- The connector plate at the back of a robot's base. A tray with the battery board hangs on it and comes out with it.
- Datum: the window's middle, 47 mm above the table, seen from behind. The base is 105 mm high.
- Window 74 x 76 mm; M4 threads at (±42.5, ±28).
- Two round sockets, M20, with 28 mm coupling rings on their plugs.
- One 15-pole D-sub: cut-out 30.5 x 13 mm, M3 jack posts 33.3 mm apart, hood 40 x 16 mm.
- Three M10 air fittings, 12 mm across flats.
- One M4 earth screw.
- The tray's lip has two M3 threads at (±12, -27.5).
- Hirers tug on the cables, and plug them in by feel.
- Dry, indoors; 400 needed yearly.

Fingers set the layout. The round sockets stand 41 mm apart at the top, which leaves 13 mm between coupling rings. The D-sub sits 30 mm below them, so its hood clears the rings by 8 mm. The air fittings take the free corner beside it, about 14 mm apart.

The plate is 95 x 88 mm and overlaps the window by 10.5 mm at the sides, where the M4 screws go, and by 6 mm above and below.

It is 4 mm mild steel, laser cut and zinc plated. That thickness gives the jack posts eight turns of M3 thread and the earth screw more than five of M4, so neither needs a loose nut behind. It also stands up to pulled cables.

The model, in CadQuery:

```python
"""Rear plate."""

import math
import cadquery as cq


def left_right(half):
    """A list of (x, y, ...) completed by its mirror image about the y axis."""
    return half + [(-x, *rest) for x, *rest in reversed(half) if x]


CLEAR = {3: 3.4, 4: 4.5}
PLATE_THICK = 4
DSUB_CUTOUT = (30.5, 13, 2)
DSUB_FLANK = 10
DSUB_SPAN = 33.3
REAR_PLATE = (95, 88, 4)
REAR_MIDDLE = 47
REAR_SCREWS = left_right([(42.5, -28), (42.5, 28)])
ROUND_SOCKETS, REAR_DSUB, REAR_AIR, REAR_EARTH = [(-20.5, 22), (20.5, 22)], (-15, -8), [(15, -3), (29, -3), (22, -15)], (0, 33)
TRAY_Z, TRAY_SCREWS_X, TRAY_SCREW_Z = 11, 12, 8.5
AIR_THREAD = 10
SOCKET_THREAD = 20
PANEL_PLAY = 0.3


def d_shape(long, high, corner):
    """A plug with the outline of a D-sub shell, its long side toward +y."""
    short = long - 2 * high * math.tan(math.radians(DSUB_FLANK))
    return (
        cq.Workplane("XY")
        .polyline(left_right([(short / 2, -high / 2), (long / 2, high / 2)]))
        .close()
        .extrude(PLATE_THICK)
        .edges("|Z")
        .fillet(corner)
    )


def dsub_screws(at):
    return [(at[0] + DSUB_SPAN / 2, at[1]), (at[0] - DSUB_SPAN / 2, at[1])]


TRAY_SCREWS = left_right([(TRAY_SCREWS_X, TRAY_Z + TRAY_SCREW_Z - REAR_MIDDLE)])  # on the rear plate

width, height, corner = REAR_PLATE
plate = (
    cq.Workplane("XY")
    .box(width, height, PLATE_THICK, centered=(True, True, False))
    .edges("|Z")
    .fillet(corner)
    .cut(d_shape(*DSUB_CUTOUT).translate((*REAR_DSUB, 0)))
)

for points, d in (
    (REAR_SCREWS, CLEAR[4]),
    (ROUND_SOCKETS, SOCKET_THREAD + PANEL_PLAY),
    (REAR_AIR, AIR_THREAD + PANEL_PLAY),
    (dsub_screws(REAR_DSUB), 3),
    (TRAY_SCREWS, CLEAR[3]),
    ([REAR_EARTH], 4),
):
    plate = plate.cut(cq.Workplane("XY").pushPoints(points).circle(d / 2).extrude(PLATE_THICK))

result = plate
```
